Belt axis carriage body, 300 a year. Datum: middle of its seat on two guide blocks; x along travel, z up.

- Blocks: 34 wide, at x ±31, M4 on 26 × 26; oil ports x ±6.5. Rail top z −13.
- Beam cavity: 65 wide to z 0.3, 49 to z 16; then a 30 mm opening to z 19.5.
- Belt ends: toothed plates, 25 wide, underside z −3.8, hooked 3 mm down at x ±62.5 to 65.5; M4 at x ±75, ±100; 970 N.
- Tool plate: rests on z 26.5, M4 on 149 × 49, 20 kg centred at z 85.5.
- Cover strip: 38 wide, passes at z 25.1. Its ramps: tails 11 × 16.5 ending x ±41, on z 18.5, M3 at x ±45.5, ±53.5.
- Buffers on the end blocks: 15 mm, y ±22.5, z −8.5, 25 long; hit at 1 m/s, stopping within 8 mm.
- Side grooves, z 4.5: 6 × 3 magnet front, M5 nipples rear.

Everything the tool feels passes through a 30 mm opening, under a strip that can't be cut. So a 27 mm neck rises from the body, a 4 mm deck spreads under the strip, and two 6 mm wings beside it carry the plate. It is milled from 6061-T6 bar, from below, above and both sides: the 5.5 mm gaps between body and wings can only be cut from the sides.

Stopping 20 kg in 8 mm averages 1,250 N, or 74 N m where the plate rests on the wings, 59 mm lower. That puts 247 N on each plate screw, 17 mm past the 115 mm deck: about 56 MPa in a 12.5 × 6 mm wing, perhaps double at the peak.

The guide blocks sit in a pocket 34.3 mm wide, against one flank. Its ends give the toothed plates an edge to hook behind, so their screws don't carry the pull. Counterbores from above reach the guide screws.

Lugs 17 mm behind the ends meet the buffers. After 8 mm the body's solid cheeks meet the end block. Drilled ways lead from each nipple to its port.

The part in build123d (millimetres):

```python
"""Carriage body. Origin: the middle of its seat on the guide blocks. The neck passes the profile's opening, and the wings carry the plate."""

from build123d import *

HEIGHT = 75
AXIS_Z = HEIGHT / 2
LEAD_IN, MILL_R = 0.5, 3.2
TAP_DRILL = {3: 2.5, 4: 3.3, 5: 4.2, 6: 5}
CLEAR = {3: 3.4, 4: 4.5, 5: 5.5, 6: 6.6}
SIDE_SLOTS = 45  # between the two slots of a side: a T-slot below, a sensor groove above
SEAT_Z = 27.5
BUFFER_AT = (22.5, 47)
BUFFER_D = 15
PITCH = 5
BELT_W = 25
TOOTH_H = 1.2
PULLEY_ROOT = 38
BELT_R = PULLEY_ROOT / 2 + TOOTH_H
BELT_Z = AXIS_Z + BELT_R  # the upper run, between its teeth
GUIDE_H = 28
GUIDE_W = 34
GUIDE_HOLES = 26
GUIDE_SPAN = 62
OIL_PORT_X = 24.5
OIL_PORT = 2
OIL_SPAN = GUIDE_SPAN - 2 * OIL_PORT_X
SADDLE_Z = SEAT_Z + GUIDE_H
TABLE_L = 138
TABLE_GAP = 2
TABLE_Z = HEIGHT + TABLE_GAP
TUNNEL_W, TUNNEL_H = 40, 5  # the strip's way
TABLE_SCREWS = (149, 49)  # four M4 from above, through the tool plate
NOSE_L = 35
SADDLE_L, SADDLE_W, SADDLE_H, SKIRT, GUIDE_PLAY = TABLE_L + 2 * NOSE_L, 45, 15, 16, 0.3
RAIL_WAY = 4.5  # depth of the channel in which it passes over the rail
NECK_W, RAMP_SEAT = 27, 18.5
WING_L, WING_W, WING_T, WING_R = 158, 65, 6, 6.5
WING_TOP = TABLE_Z + TUNNEL_H - SADDLE_Z
DECK_L, DECK_T, DECK_R = 115, 4, 5.2  # joins the two wings under the strip; with the neck it runs on well past the guide screws
GUIDE_SINK_D, GUIDE_GRIP = 8, 7.6
TROUGH_X, TROUGH_W = 59, BELT_W + 0.4  # where the belt clamps lie, open from above
LUG_BACK, LUG_T, LUG_R = 17, 8, 8.2  # the buffers meet four lugs, so far behind the ends
LUG_W, LUG_H = 2 * BUFFER_AT[0] + BUFFER_D, BUFFER_D
CHEEK_Z, LEDGE_W, LEDGE_R = 2, 14, 5.2  # the cheeks above the buffers are the hard stop, 8 further on; the trough's floor runs on between the buffers
SIDE_Z = AXIS_Z + SIDE_SLOTS / 2 - SADDLE_Z  # magnet and nipples face the sensor grooves
MAGNET_T = 3
MAGNET_HOLE = 6.1
NIPPLE_THREAD = 7.5
OIL_WAY = 3
CLAMP_X = 62.5
CLAMP_SCREWS = (2.5 * PITCH, 7.5 * PITCH)  # two M4, through holes punched in the belt's end; the cords beside them bear 1400 N
TOOTHED_T = 6
HOOK_L = 3
TROUGH_Z = BELT_Z - TOOTHED_T - SADDLE_Z
RAMP_SCREWS = (4.5, 12.5)
RAMP_THREAD = 7
TAIL_L, TAIL_W, TAIL_PLAY = 16.5, 11, 0.15  # a ramp's tail lies in a pocket of the deck, between the guide screws
RAMP_X = DECK_L / 2 - TAIL_L
ON = (Align.CENTER, Align.CENTER, Align.MIN)
UNDER = (Align.CENTER, Align.CENTER, Align.MAX)
SIDES = (-1, 1)


def grid(pitch_x, pitch_y, count_x=2, count_y=2):
    """The points of a centred pattern."""
    return [((i - (count_x - 1) / 2) * pitch_x, (j - (count_y - 1) / 2) * pitch_y) for i in range(count_x) for j in range(count_y)]


def facing(point, way):
    """The place of a hole's mouth or of a screw's head, with z pointing out of the work."""
    return Plane(origin=point, z_dir=way).location


def stepped(*steps):
    """A hole along -z, in steps of (diameter, depth)."""
    with BuildPart() as hole:
        for diameter, depth in steps:
            Cylinder(diameter / 2, depth, align=UNDER)
    return hole.part


def drilled_for(thread):
    """How deep a blind hole is drilled for a thread of this depth."""
    return thread + 2


def tapped(size, thread):
    return stepped((size, thread), (TAP_DRILL[size], drilled_for(thread)))


def guide_screw_points():
    return [(s * GUIDE_SPAN / 2 + x, y) for s in SIDES for x, y in grid(GUIDE_HOLES, GUIDE_HOLES)]


def clamp_screw_points():
    return [(s * (CLAMP_X + x), 0) for s in SIDES for x in CLAMP_SCREWS]


def ramp_screw_points():
    return [(s * (RAMP_X + x), 0) for s in SIDES for x in RAMP_SCREWS]


under_wing, both_ends = WING_TOP - WING_T, [(s * SADDLE_L / 2, 0) for s in SIDES]
with BuildPart() as saddle:
    with BuildSketch(Plane.XY.offset(under_wing)):
        RectangleRounded(WING_L, WING_W, WING_R)
    extrude(amount=WING_T)
    chamfer(saddle.edges().group_by(Axis.Z)[-1], LEAD_IN)
    with Locations((0, 0, under_wing + DECK_T)):  # the strip runs between the wings
        Box(WING_L, TUNNEL_W, WING_T, align=ON, mode=Mode.SUBTRACT)
    with BuildSketch(Plane.XY.offset(under_wing)):
        with Locations(*both_ends):
            RectangleRounded(SADDLE_L - DECK_L, TUNNEL_W, DECK_R)
    extrude(amount=WING_T, mode=Mode.SUBTRACT)
    with Locations((0, 0, -SKIRT)):
        Box(SADDLE_L, SADDLE_W, SKIRT + SADDLE_H, align=ON)
    Box(DECK_L, NECK_W, under_wing, align=ON)
    with BuildSketch(Plane.XY.offset(RAMP_SEAT)):  # the pockets for the ramps' tails
        with Locations(*grid(DECK_L, 0, 2, 1)):
            RectangleRounded(2 * (TAIL_L + MILL_R), TAIL_W + 2 * TAIL_PLAY, MILL_R)
    extrude(amount=WING_TOP - RAMP_SEAT, mode=Mode.SUBTRACT)
    chamfer(saddle.edges(Select.LAST).group_by(Axis.Z)[-1].filter_by(lambda e: abs(e.center().X) < DECK_L / 2 - LEAD_IN), LEAD_IN)
    with BuildSketch():  # the guide blocks lie against this pocket's front flank, and the toothed plates hook behind its ends
        with Locations((0, GUIDE_PLAY / 2)):
            RectangleRounded(2 * (CLAMP_X + HOOK_L), GUIDE_W + GUIDE_PLAY, MILL_R)
    extrude(amount=-SKIRT, mode=Mode.SUBTRACT)
    with BuildSketch(Plane.XY.offset(TROUGH_Z)):
        with Locations(*both_ends):
            RectangleRounded(SADDLE_L - 2 * TROUGH_X, TROUGH_W, MILL_R)
    extrude(amount=SADDLE_H - TROUGH_Z, mode=Mode.SUBTRACT)
    chamfer(saddle.edges(Select.LAST).group_by(Axis.Z)[-1].filter_by(lambda e: abs(e.center().X) < SADDLE_L / 2 - LEAD_IN), LEAD_IN)
    with BuildSketch(Plane.XY.offset(-SKIRT)):  # the lugs
        with Locations(*grid(SADDLE_L - 2 * LUG_BACK - LUG_T - LUG_R, (LUG_W + SADDLE_W) / 2)):
            Rectangle(LUG_T + LUG_R, (LUG_W - SADDLE_W) / 2)
        with Locations(*grid(SADDLE_L - 2 * (LUG_BACK + LUG_T + LUG_R), SADDLE_W + 2 * LUG_R)):
            Circle(LUG_R, mode=Mode.SUBTRACT)
    extrude(amount=LUG_H)
    with BuildSketch(Plane.XY.offset(-SKIRT)):  # the buffers' room
        with Locations(*grid(SADDLE_L, LEDGE_W + LUG_W)):
            RectangleRounded(2 * LUG_BACK, LUG_W, LEDGE_R)
    extrude(amount=SKIRT + CHEEK_Z, mode=Mode.SUBTRACT)
    with Locations((0, 0, -SKIRT)):
        Box(SADDLE_L, TROUGH_W, RAIL_WAY, align=ON, mode=Mode.SUBTRACT)
    with Locations(*[(x, y, WING_TOP) for x, y in guide_screw_points()]):
        add(stepped((GUIDE_SINK_D, WING_TOP - GUIDE_GRIP), (CLEAR[4], WING_TOP)), mode=Mode.SUBTRACT)
    with Locations(*[(x, y, TROUGH_Z) for x, y in clamp_screw_points()]):
        add(stepped((4, SKIRT + TROUGH_Z)), mode=Mode.SUBTRACT)
    with Locations(*[(x, y, RAMP_SEAT) for x, y in ramp_screw_points()]):
        add(tapped(3, RAMP_THREAD), mode=Mode.SUBTRACT)
    with Locations(*[(x, y, WING_TOP) for x, y in grid(*TABLE_SCREWS)]):
        add(stepped((4, WING_T)), mode=Mode.SUBTRACT)
    with Locations(facing((0, -SADDLE_W / 2, SIDE_Z), (0, -1, 0))):
        add(stepped((MAGNET_HOLE, MAGNET_T)), mode=Mode.SUBTRACT)
    for s in SIDES:  # each guide block has a nipple of its own, and an oil way from there down to its port
        with Locations(facing((s * OIL_SPAN / 2, SADDLE_W / 2, SIDE_Z), (0, 1, 0))):
            add(tapped(5, NIPPLE_THREAD), mode=Mode.SUBTRACT)
            add(stepped((OIL_WAY, SADDLE_W / 2 + OIL_PORT)), mode=Mode.SUBTRACT)
        with Locations((s * OIL_SPAN / 2, 0, 0)):
            Cylinder(OIL_PORT / 2, SIDE_Z, align=ON, mode=Mode.SUBTRACT)

result = saddle.part
```
